This ring joins the skin, end deck and inner frame of a sixteen-sided space rover. Datums are its axis and the face under the deck; the frame bears 5 mm below that face. Sixteen panels are bonded round it, their backs 57.7 mm from the axis; at corners 22.5° + 45°k their edges are cut back 1.4 mm, and the ring must fill these gaps. Four M2 frame screws with washers, 2.5 mm high together, sit at radius 45.5 mm, 0° + 90°k, each loaded with 200 N by its spring washer. Four M1.6 deck screws sit at 52.4 mm, 61° + 90°k. Eight 2 mm pins, two of them hollow probes with a 0.4 mm lead out of the foot, lean out 45° at the cut-back corners, crossing radius 57 mm at 0.8 mm above the face. Solder stubs hang 1 mm down at 55 mm, 35° + 90°k. A 3.6 mm key enters 2.6 mm at 51.2 mm, 209.5°. Elsewhere electronics need the inner 49 mm radius. Four a year, -50 to 80 °C.

The ring lies behind live panels and holds many small parts, so it should insulate, bond well and be light. I mill it from phenolic laminate, 5 mm thick.

Sixteen flats at 57.55 mm leave a 0.15 mm bond line to the panels. Eight corner lugs fill the cut-back edges; drilled reliefs size their flanks and take spare glue.

The bore has 50 mm radius. Four inward lugs, 9 mm wide, carry the frame screws, with heads sunk 2.7 mm. At a lug's root 200 N × 4.5 mm / 37.5 mm³ gives 24 MPa, about a quarter of the laminate's bending strength of some 100 MPa. Inside corners have 3 mm radius for the cutter.

The pins sit in 2.05 mm holes drilled at 45°, about 5.9 mm deep, each with a 1.2 mm vent for trapped air and the probes' leads. Pockets of 3.2 × 2 mm clear the solder. The key's hole is 4.2 mm wide and only 3 mm deep, so dust can't get through.

The part in CadQuery (millimetres):

```python
"""End ring."""

import math
import cadquery as cq

SIDES = 16
FACET = 360 / SIDES
RING_FLAT = 57.7  # axis to the back of a side panel
PANEL_W = 22.6
DECK_T = 0.8
PANEL_PLAY = 0.25  # to each lug and to the deck, for a routed outline of +-0.2
STRIP_AZ = [FACET * (2 * k + 1) for k in range(SIDES // 2)]  # the cut-back corners, with the pins
FACET_AZ = [FACET * (k + 0.5) for k in range(SIDES)]
DECK_TURN = 225
GLUE, LUG_H = 0.05, 5  # bond line; height of the rings and of their lugs between the panels
PANEL_BOND = 0.15  # toughened epoxy, with glass beads of this size
SIDE_LUG_OUT = 0.7
REBATE_W = 1.4
RING_RELIEF = 2
DECK_SCREW_R, DECK_SCREW_AZ = 52.4, [61 + 90 * k for k in range(4)]
KEY_R, KEY_AZ, KEY_HOLE, KEY_DEPTH = 51.2, 209.5, 4.2, 3  # the key's socket
PIN_R = 57
PIN_LEAN = 45
PIN_SINK, PIN_HOLE, PIN_VENT = 7, 2.05, 1.2
LOOP_R = 55
MAST_AZ = [35 + 90 * k for k in range(4)]
MAST_ROOM_D = 3.2
MAST_ROOM_H = 2
RING_H, RING_IN, LUG_R, INSIDE_R, KEY_WALL = LUG_H, 50, 4.5, 3, 1.5
POST_R = 45.5
POST_AZ = [45 + 90 * k for k in range(4)]
M2_CLEAR = 2.4
M2_HEAD = 5.5
M2_SINK = 2.7


def polar(r, az):
    return r * math.cos(math.radians(az)), r * math.sin(math.radians(az))


def ring_of(r, azimuths):
    return [polar(r, az) for az in azimuths]


def turned(x, y, az):
    """The point (x, y), turned about the axis."""
    c, s = polar(1, az)
    return x * c - y * s, x * s + y * c


DECK_SCREWS, KEY_AT = ring_of(DECK_SCREW_R, DECK_SCREW_AZ), polar(KEY_R, KEY_AZ)
REBATE_X = PANEL_W / 2 - REBATE_W


def pin_seat():
    """The floor of a pin's seat at azimuth 0, with Z along the pin."""
    c, s = polar(1, PIN_LEAN)
    return cq.Plane(
        origin=(PIN_R - PIN_SINK * s, 0, DECK_T - PIN_SINK * c),
        xDir=(c, 0, -s),
        normal=(s, 0, c),
    )


RING_RELIEFS = [
    turned(RING_FLAT + SIDE_LUG_OUT / 2, (-1) ** k * (REBATE_X + PANEL_PLAY + GLUE - RING_RELIEF / 2), az)
    for k, az in enumerate(FACET_AZ)
]


def ring_blank():
    """Sixteen flats, and a lug on each corner where the panels are cut back."""
    flank = REBATE_X + PANEL_PLAY - 0.1
    side = [turned(r, flank, -FACET / 2) for r in (RING_FLAT - 1, RING_FLAT + SIDE_LUG_OUT)]
    lug = cq.Workplane("XY").polyline(side + [(x, -y) for x, y in side[::-1]]).close().extrude(-RING_H)
    corner_r = (RING_FLAT - PANEL_BOND) / math.cos(math.pi / SIDES)
    blank = cq.Workplane("XY").polygon(SIDES, 2 * corner_r).extrude(-RING_H)
    for az in STRIP_AZ:
        blank = blank.union(lug.rotate((0, 0, 0), (0, 0, 1), az))
    return blank


def ring_body():
    """Drilled reliefs size the lugs' flanks, and take the spare glue."""
    reliefs = cq.Workplane("XY").pushPoints(RING_RELIEFS).circle(RING_RELIEF / 2).extrude(-RING_H)
    return ring_blank().cut(reliefs)


def end_ring_opening():
    posts = (
        cq.Workplane("XY")
        .polarArray(POST_R + 5, 0, 360, 4)
        .slot2D(10 + 2 * LUG_R, 2 * LUG_R)
        .extrude(-RING_H)
    )
    key = (
        cq.Workplane("XY")
        .transformed(rotate=(0, 0, KEY_AZ))
        .center(KEY_R, 0)
        .circle(KEY_HOLE / 2 + KEY_WALL)
        .extrude(-RING_H)
    )
    return (
        cq.Workplane("XY")
        .circle(RING_IN)
        .extrude(-RING_H)
        .cut(posts)
        .cut(key)
        .edges("|Z")
        .filter(lambda e: abs(math.hypot(e.Center().x, e.Center().y) - RING_IN) < 1e-3)
        .fillet(INSIDE_R)
    )


RING_SCREWS = ring_of(POST_R, [az - DECK_TURN for az in POST_AZ])

ring = (
    ring_body()
    .cut(end_ring_opening())
    .pushPoints(RING_SCREWS)
    .cboreHole(M2_CLEAR, M2_HEAD, M2_SINK)
    .pushPoints(DECK_SCREWS)
    .hole(1.6)  # M1.6
    .pushPoints(ring_of(LOOP_R, MAST_AZ))
    .hole(MAST_ROOM_D, MAST_ROOM_H)  # room for the solder stubs
    .pushPoints([KEY_AT])
    .hole(KEY_HOLE, KEY_DEPTH)  # blind, against dust
)

vent = cq.Workplane(pin_seat()).circle(PIN_VENT / 2).extrude(-3)  # for air, and a probe's leads
pin = cq.Workplane(pin_seat()).circle(PIN_HOLE / 2).extrude(PIN_SINK + 1).union(vent)
for az in STRIP_AZ:
    ring = ring.cut(pin.rotate((0, 0, 0), (0, 0, 1), az))

result = ring
```
